Two of these rings seal the ball of a garden tap, one on each side, so we need 200,000 a year. Distances are from the ball's centre along the pipe.

The ball is polished, 16.5 mm in diameter, with a 9 mm bore. When open, its rounded port edge reaches a radius of 4.95 mm. When shut, its drive slot passes 5.55 mm from the pipe's axis, and the seal must stay inside that. Each ring is pressed into a 14 mm pocket with a 0.3 mm chamfer at its mouth. The floor is at 8.7 mm, within 0.03, with a 9 mm waterway through it.

Nobody shims or adjusts anything at assembly: the ring itself must take up the tolerances. Water reaches 60 °C, and 25 bar at test pushes the shut ball into one ring. Friction matters, as the whole tap must turn with 1.5 N m.

PTFE gives the low friction, and it yields enough to seal on a polished ball. The ring is turned from rod, with dish and back cut from one zero to hold the thickness within 0.03 mm.

- The dish has the ball's own 8.25 mm radius, centred 0.15 mm short, so assembly squeezes the ring by that much. With ring and pocket at their limits it is still 0.09 to 0.21 mm.
- A cone in the back, 11.6 mm wide and 1 mm deep, leaves a lip about 0.9 mm thick at the bore, which can flex.
- The front face is at 6.2 mm. There the ball touches out to a radius of 5.44 mm: 0.11 mm inside the slot, and 0.5 mm beyond the open port's edge.
- At 25 bar the ball pushes with 232 N on 29 mm², or 8 MPa. Creep under that load needs a test.
- The outside is 14.08 mm, a light press, with a chamfer at the back.

The model, in OpenSCAD:

```openscad
// Seat. Drawn free: assembly squeezes the dish against the ball.

$fn = 96;

BORE = 9;
BALL_D = 16.5;
SEAT_D = 14.08;
SEAT_FRONT = 6.2;
SEAT_BACK = 8.7;
SEAT_SQUEEZE = 0.15;
SEAT_RELIEF_D = 11.6;  // a cone in the seat's back lets its lip flex
SEAT_RELIEF = 1;
SEAT_LEAD = 0.3;

module ball_section() {
    translate([0, -SEAT_SQUEEZE])
        circle(d = BALL_D);
}

module seat() {
    rotate_extrude()
        difference() {
            polygon([
                [BORE / 2, SEAT_FRONT],
                [SEAT_D / 2, SEAT_FRONT],
                [SEAT_D / 2, SEAT_BACK - SEAT_LEAD],
                [SEAT_D / 2 - SEAT_LEAD, SEAT_BACK],
                [SEAT_RELIEF_D / 2, SEAT_BACK],
                [BORE / 2, SEAT_BACK - SEAT_RELIEF]
            ]);
            ball_section();
        }
}

seat();
```
